- Yearly need: 320,000, forty in each reducer.
- Each pin is one tooth of a fixed ring inside which two lobed discs roll.
- It lies in a half-round groove of 6 mm diameter and may turn there.
- Two bearing rings, 22 mm apart, shut the groove at both ends.
- Each disc bears on about 11 mm of the pin's length, with up to roughly 4 kN at the momentary torque.
- Pins, grooves and lobes all vary by microns, and the assembler must be able to set the mesh without regrinding the discs.
- The pins slide in endwise during assembly, greased.

Rolling contact under 4 kN calls for a fully hardened bearing steel, so the pin is 100Cr6 at 62 HRC. In the groove the same load spreads over 6 × 11 mm, about 60 MPa.

With 320,000 a year, a plain cylinder from wire is the right form. It is cut and squared up in a header, hardened, then ground centreless and on both ends.

The nominal diameter is 5.996 mm, 0.004 under the groove, so the pin can turn. Finished pins are gauged into five grades 0.002 mm apart, two above nominal and two below, and the assembler picks the grade that sets the mesh. A length of 21.9 mm leaves 0.1 mm between the rings. Edges broken by 0.3 mm help the pin into its groove.

The part in CadQuery (millimetres):

```python
"""Ring pin."""

import cadquery as cq

FINE_EDGE = 0.3
PIN_D = 6
PIN_ZONE = 22  # between the case's two shoulders
PIN_PLAY = 0.004  # comes off the pin; two grades over and two under, in steps of 0.002, set the mesh
END_PLAY = 0.1  # of pins and discs
PIN_LENGTH = PIN_ZONE - END_PLAY

# One tooth of the case's ring
result = (
    cq.Workplane("XY")
    .circle((PIN_D - PIN_PLAY) / 2)
    .extrude(PIN_LENGTH)
    .edges("%CIRCLE")
    .chamfer(FINE_EDGE)
)
```
